A cabinet door needs its window: users look through it into the cabinet. The door is a 2 mm steel leaf, 516 mm wide and 667 mm high.

Measure from the leaf's free edge and bottom edge. The cut-out starts at the free edge itself, so the leaf is open on that side. It runs from 91 to 509 mm in height. Its hinge-side edge lies 414 mm from the free edge at the bottom and 372 mm at the top, with rounded corners. The next door's window follows after a 3 mm seam, and the two should read as one.

The window sits against the leaf's back. It carries only its own weight and the push of a cleaning cloth; mild detergent is used. It should be tinted, to hide clutter. We build 150 a year.

The leaf gives support on three sides only, so the pane has to bridge the free edge by itself. I use 4 mm tinted acrylic, laser-cut flat: clear enough to see through, and it needs no tool.

The outline stays a plain rectangle although the cut-out slants; the leaf hides the rest. It is 431 mm wide, from the free edge to 16 mm past the cut-out's widest point, and 478 mm high, which leaves 30 mm of bonding land above and below. The free side ends flush with the leaf, so only the 3 mm seam shows between the two windows.

An elastic adhesive bead holds it, so there are no screw holes to start cracks. Corners get a 2 mm radius. At 431 x 478 x 4 mm x 1.18 g/cm³ it weighs about 1 kg, which the bond carries easily.

CAD program (FreeCAD, mm):

```python
"""Door pane one, drawn where it sits in the workstation: x runs from the machine's middle, z up from the room's floor.

The leaf's free edge is at x = -417.5, its bottom edge at z = 118.6 and its back at y = -396.
"""

import FreeCAD as App
import Part
from FreeCAD import Vector

SEAM = 935
FRONT = -400
SKIN = 2
GAP = 3
EDGE = SEAM - GAP / 2  # covers end here
PANE = 4
MIDDLE = 103
SEAMS = [-EDGE - GAP / 2, -416, MIDDLE, 519, EDGE + GAP / 2]  # between the four doors
POST_GAP = 7  # the seam at the centre post, where two hinged edges swing toward each other
LEAF = 2
LIGHT_BOTTOM = 210
LIGHT_TOP = 628
HINGED = [(SEAMS[k + k % 2] + way * (POST_GAP if k in (1, 2) else GAP) / 2, SEAMS[k + 1 - k % 2] - way * GAP / 2, way)
          for k, way in enumerate((1, -1, 1, -1))]  # hinged edge, free edge, way

k = 0

edge, free, way = HINGED[k]
start = edge + way * (85 if k in (0, 3) else 12)
pane = Part.makeBox(abs(free - start), PANE, LIGHT_TOP - LIGHT_BOTTOM + 60,
                    Vector(min(start, free), FRONT + SKIN + LEAF, LIGHT_BOTTOM - 30))
pane = pane.makeFillet(2, [e for e in pane.Edges if abs(e.Length - PANE) < 1e-6])

result = pane
Part.show(result)
```
